- Closes the rod end of an electric cylinder, guides the rod and stops it at full reach.
- Datum: the barrel's end face, with heights outward.
- Barrel: 64 mm square, bore 50 mm, four M6 threads on a 50 mm square.
- Rod: 35 mm. It runs in a bronze bush, 39 mm outside and 20 mm long, and past a wiper, 42 mm outside and 4 mm deep, at the outer end.
- A rubber buffer, 36.5 mm inside and 46 mm outside, bears on the cap 13 mm inside the barrel and pushes outward with up to 6.6 kN.
- At full retraction the rod's end stands 27 mm from the datum.
- Dust on the outside, grease on the inside.
- 360 a year.

Bush and wiper must share an axis, or the wiper wears on one side. Both seats are therefore bored in one set-up, in a milled 6061 block.

The cap centres on the barrel with a 49.95 mm spigot, 13 mm long. Half of the bush sits inside that spigot, so the flange need only be 17 mm thick and stays 10 mm short of the retracted rod's end. The spigot's wall round the bush is 5.5 mm.

At the inner end a lip, 3 mm deep with a 36.5 mm hole, stops the bush and clears the rod. The wiper's seat, 42 mm wide and 4 mm deep, opens outward, where the dust is.

Four M6 screws share the buffer's 6.6 kN at 1.65 kN each. Their heads are sunk 6.5 mm, below the outer face.

The part in CadQuery (millimetres):

```python
"""Front cap."""

import cadquery as cq

CLEAR = {3: 3.4, 4: 4.5, 5: 5.5, 6: 6.6, 10: 11}
SINK = {5: 9.5, 6: 11}
LEAD_IN = 0.5
SQUARE = 64
CORNER_R = 5
BOLT_SQUARE = 50
BARREL_BORE = 50
SPIGOT_PLAY = 0.05
CAP_T = 17
CAP_SPIGOT = 13
CAP_SEAT = 10.5
CAP_LIP = (36.5, 3)
ROD_BUSH, WIPER = (35.06, 39, 20), (35, 42, 4)  # the bush closes to H9 when pressed in


def half(points):
    """The half section of a round piece, as (diameter, z)."""
    return cq.Workplane("XZ").polyline([(d / 2, z) for d, z in points]).close()


def solid_section(outside):
    return [(0, outside[0][1]), *outside, (0, outside[-1][1])]


SPIGOT_D = BARREL_BORE - SPIGOT_PLAY

spigot = cq.Workplane("XY").circle(SPIGOT_D / 2).extrude(-CAP_SPIGOT).faces("<Z").edges().chamfer(LEAD_IN)

lip, floor = CAP_LIP[1] - CAP_SPIGOT, CAP_T - WIPER[2]
bore = half(solid_section([
    (CAP_LIP[0], -CAP_SPIGOT), (CAP_LIP[0], lip),
    (ROD_BUSH[1], lip), (ROD_BUSH[1], floor - LEAD_IN), (ROD_BUSH[1] + 2 * LEAD_IN, floor),
    (WIPER[1], floor), (WIPER[1], CAP_T - LEAD_IN), (WIPER[1] + 2 * LEAD_IN, CAP_T),
])).revolve(360, (0, 0), (0, 1))

cap = (
    cq.Workplane("XY")
    .rect(SQUARE, SQUARE)
    .extrude(CAP_T)
    .edges("|Z")
    .fillet(CORNER_R)
    .union(spigot)
    .cut(bore)
    .faces(">Z")
    .workplane(origin=(0, 0, CAP_T))
    .rarray(BOLT_SQUARE, BOLT_SQUARE, 2, 2)
    .cboreHole(CLEAR[6], SINK[6], CAP_T - CAP_SEAT)
)

result = cap
```
